Design the lower half of a robot vacuum's greased gearbox. Datum: turret shaft at x, y = 0; heights from the floor. A cover closes it at 42.55.

Upright steel shafts: turret shaft, 3.6 across, at 0, 0; two of 2.0 at (5.7, 14.2) and (14.2, 5.7), feet at 32.5. Gears: 22.8 across on the turret shaft, underside 35.6; 16 across on the first small shaft, its pinion down to 35.5.

The motor lies along x at y 24.2, front at x −4.8: 25 long, 20.1 across, 15.1 over level flats, boss 6.1, terminals behind. Its worm is 6 across.

The base has a seat at 33.5 with holes of 22.15 and 5.6 round the shafts, and screw bosses at (4.2, −18.4), (−18.4, 4.2), (24.6, 4), tops at 41.05.

Below turns a turret, top at 31, neck to 32.7. It pushes up with 55 N at worst. 200,000 yearly.

Three steel shafts turn in this piece, so I mould it in acetal and let them run in its own greased bores, 3.72 and 2.12 mm. One core forms the rooms and all three bores, which fixes the gear distances in a single steel.

The floor lies at 35, so the motor's lower flat rests on it: 42.55 − 15.1/2. Bosses round the bores end at 35.4 and 35.3, which leaves the gears 0.2 mm of end play. Walls are 1.5 mm. The largest gear has 0.8 mm round it at the split.

A ring 22 mm across reaches down through the base's hole to 31. It centres the gearbox with 0.15 mm of play, and the turret bears on it. Its flat face, between radii 9.7 and 10.7, has 64 mm², so 55 N gives 0.9 MPa.

Three lugs rest on the base's bosses. Three more take the cover's screws, two of them with 4.2 mm spigots that locate it.

The model, in build123d:

```python
"""Gearbox housing."""

import math
from build123d import *

WALL = 1.5
THIN = 1.3
LEAST = 1.2
DRAFT = 1.0
DEEP_DRAFT = 0.6
ROOT_R = LEAST / 2
SHAFT_PLAY = 0.12  # on the diameter of the shafts' bores, which are formed on ground pins
END_PLAY = 0.2  # left when a gear or wheel is pressed home
PILOT_D, CLEAR_D, BOSS_D = 2.1, 3.0, 5.6
WELL_Z = 32
ROOF_Z = WELL_Z + WALL
AXLE_D = 3.6
TURRET_TOP = 31
TURRET_NECK_Z = 32.7
THRUST_R = 11
BOX_TURN, BOX_WALL, ROOM_CORNER = 45, 1.5, 0.9
MOTOR_D = 20.1
MOTOR_FLATS = 15.1
MOTOR_L = 25
MOTOR_BOSS_D = 6.1
BOX_FLOOR = ROOF_Z + BOX_WALL
SPLIT_Z = BOX_FLOOR + MOTOR_FLATS / 2
WORM_MODULE = 0.5
WORM_D = 5
WHEEL_TEETH = 30
MODULE = 0.6
PINION_TEETH = 15
OUTPUT_TEETH = 36
TAKE_OFF_TEETH = 20
SHAFT_D = 2
OUTPUT_Z = BOX_FLOOR + 0.6
STAGE = MODULE * (PINION_TEETH + OUTPUT_TEETH) / 2
SPREAD = math.degrees(math.asin(MODULE * TAKE_OFF_TEETH / 2 / STAGE))
WHEEL_AT = Vector(STAGE, 0).rotate(Axis.Z, 90 - BOX_TURN + SPREAD)
IDLER_AT = Vector(STAGE, 0).rotate(Axis.Z, 90 - BOX_TURN - SPREAD)
WORM_AT = WHEEL_AT + Vector(0, (WORM_MODULE * WHEEL_TEETH + WORM_D) / 2)
WORM_REACH = 10.5
MOTOR_X = WORM_AT.X - WORM_REACH
COVER_SCREWS = [((-26, 9.4), 90), ((-12, 39), -90), ((16.2, -4.4), 165)]  # place, and the way to the wall
MOUNT_SCREWS = [((4.2, -18.4), 103), ((-18.4, 4.2), -13), ((24.6, 4), 170)]
SPIGOT_D = 4.2
SPIGOT_H = 0.8
LOW = (Align.CENTER, Align.CENTER, Align.MIN)
CUT = Mode.SUBTRACT


def lean(height, draft=DRAFT):
    return abs(height) * math.tan(math.radians(draft))


def polar(r, angle, centre=(0, 0)):
    return centre[0] + r * math.cos(math.radians(angle)), centre[1] + r * math.sin(math.radians(angle))


def drafted(outline, root, tip, mode=Mode.ADD, draft=DRAFT):
    """A wall or pocket with this outline at height root, leaning in toward height tip."""
    solids = []
    for face in outline.faces():
        solid = Solid.extrude(face, (0, 0, abs(tip - root)))
        if draft:
            solid = solid.draft([side for side in solid.faces() if abs(side.normal_at().Z) < 0.5], Plane.XY, draft)
        solids.append(Pos(0, 0, root) * (solid if tip > root else solid.mirror(Plane.XY)))
    add(solids, mode=mode)


def posts(places, root, tip, d, mode=Mode.ADD, draft=DEEP_DRAFT):
    """Round bosses or cored holes, d across at the tip and wider at the root."""
    wide = d / 2 + lean(tip - root, draft)
    with Locations(*[(x, y, min(root, tip)) for x, y in places]):
        if draft:
            Cone(*((wide, d / 2) if tip > root else (d / 2, wide)), abs(tip - root), align=LOW, mode=mode)
        else:
            Cylinder(d / 2, abs(tip - root), align=LOW, mode=mode)


def holes(places, z0, z1, d):
    posts(places, z0, z1, d, CUT, 0)


def pilots(places, mouth, floor):
    """Cored holes for self-tapping screws."""
    posts(places, mouth, floor, PILOT_D - 2 * lean(floor - mouth, DEEP_DRAFT), CUT)


def at_height(edges, z):
    return edges.filter_by_position(Axis.Z, z - 0.01, z + 0.01)


def upright(edges):
    return edges.filter_by(lambda edge: abs((edge % 0.5).Z) > 0.9)


def turned(points, mode=Mode.ADD, rounds=()):
    """A section of (radius, height) points revolved about z; rounds gives (point, radius)."""
    with BuildSketch(Plane.XZ) as section:
        Polygon(*points, align=None)
        for point, radius in rounds:
            fillet(section.vertices().sort_by_distance(point)[0], radius)
    revolve(section.sketch, Axis.Z, mode=mode)


def plan(*boxes, corner=0):
    """Rectangles (x0, x1, y0, y1) in plan."""
    with BuildSketch() as outline:
        for x0, x1, y0, y1 in boxes:
            with Locations(((x0 + x1) / 2, (y0 + y1) / 2)):
                RectangleRounded(abs(x1 - x0), abs(y1 - y0), corner) if corner else Rectangle(abs(x1 - x0), abs(y1 - y0))
    return outline.sketch


def lugs(screws, width=BOSS_D + 0.4, reach=3.5):
    """Ears that reach from their screws to the wall beside them."""
    with BuildSketch() as outline:
        for at, way in screws:
            with Locations(polar(reach / 2, way, at)):
                SlotCenterToCenter(reach, width, rotation=way)
    return outline.sketch


GEAR_SHAFTS = [(at.X, at.Y) for at in (WHEEL_AT, IDLER_AT)]
OUTPUT_BOSS_D, WHEEL_BOSS_D = AXLE_D + 3, SHAFT_D + 3


def gear_rooms(grow, tip, names, mode):
    """Rooms of the gearbox, or with grow their walls, from the split to height tip."""
    side = MOTOR_D / 2 + 0.2 + grow
    for name, at, r in (("output", Vector(), 12.2), ("wheel", WHEEL_AT, 8.8), ("idler", IDLER_AT, 4.5)):
        if name in names:
            posts([(at.X, at.Y)], SPLIT_Z, tip, 2 * (r + grow - lean(tip - SPLIT_Z)), mode, DRAFT)
    if "worm" in names:
        drafted(plan((MOTOR_X + 0.2 + BOX_WALL - grow, WORM_AT.X + 4.4 + grow, WORM_AT.Y - 6, WORM_AT.Y + 3.9 + grow), corner=ROOM_CORNER + grow), SPLIT_Z, tip, mode)
    if "motor" in names:
        drafted(plan((MOTOR_X - MOTOR_L - 0.2 - grow, MOTOR_X + 0.2 + grow, WORM_AT.Y - side, WORM_AT.Y + side), corner=ROOM_CORNER + grow), SPLIT_Z, tip, mode)


def terminal_window(way):
    with BuildPart() as window:
        drafted(plan((MOTOR_X - MOTOR_L - 4, MOTOR_X - MOTOR_L + 0.5, WORM_AT.Y - 8, WORM_AT.Y + 8)), SPLIT_Z, SPLIT_Z + way * 3.4, draft=5)
    return window.part


def motor_openings():
    """The seat of the motor's boss, and the window for its terminals."""
    with Locations(Location((MOTOR_X, WORM_AT.Y, SPLIT_Z), (0, 90, 0))):
        Cylinder(MOTOR_BOSS_D / 2 + 0.05, 2.4, align=LOW, mode=CUT)
    add([terminal_window(-1), terminal_window(1)], mode=CUT)


rooms, screws = ("output", "wheel", "idler", "worm", "motor"), [at for at, _ in COVER_SCREWS]
with BuildPart() as housing:
    gear_rooms(BOX_WALL, ROOF_Z, rooms, Mode.ADD)
    drafted(lugs(COVER_SCREWS, BOSS_D, 2.6), SPLIT_Z, ROOF_Z)
    meetings = upright(housing.edges()).filter_by(GeomType.LINE, reverse=True)  # where rooms and lugs run into each other
    fillet(meetings.filter_by(lambda edge: edge.length > SPLIT_Z - ROOF_Z and edge.center().Y > 0), ROOT_R)
    drafted(lugs(MOUNT_SCREWS, reach=7), SPLIT_Z, SPLIT_Z - BOX_WALL, draft=0)
    fillet(at_height(housing.edges(Select.NEW), SPLIT_Z - BOX_WALL), ROOT_R)
    gear_rooms(0, BOX_FLOOR, rooms, CUT)
    fillet(at_height(housing.edges(), BOX_FLOOR), ROOT_R)
    motor_openings()
    # the thrust ring pilots the gearbox in the base, and keeps the turret level under the robot's weight
    turned([(THRUST_R - THIN, ROOF_Z), (THRUST_R - THIN, TURRET_TOP), (THRUST_R - 0.3, TURRET_TOP), (THRUST_R, TURRET_TOP + 0.3), (THRUST_R, ROOF_Z)])
    fillet(at_height(housing.edges(Select.LAST), ROOF_Z).sort_by(SortBy.LENGTH)[0], ROOT_R)
    posts([(0, 0)], TURRET_NECK_Z + 0.3, OUTPUT_Z - END_PLAY, OUTPUT_BOSS_D, draft=0)
    posts(GEAR_SHAFTS, WELL_Z, OUTPUT_Z - 0.1 - END_PLAY, WHEEL_BOSS_D, draft=0)
    holes([(0, 0)], TURRET_NECK_Z, OUTPUT_Z, AXLE_D + SHAFT_PLAY)
    holes(GEAR_SHAFTS, WELL_Z, OUTPUT_Z, SHAFT_D + SHAFT_PLAY)
    posts(screws[1:], SPLIT_Z, SPLIT_Z + SPIGOT_H, SPIGOT_D, draft=0)
    pilots(screws, SPLIT_Z + SPIGOT_H, BOX_FLOOR)
    holes([at for at, _ in MOUNT_SCREWS], SPLIT_Z - BOX_WALL, SPLIT_Z, CLEAR_D + 0.2)

result = housing.part
```
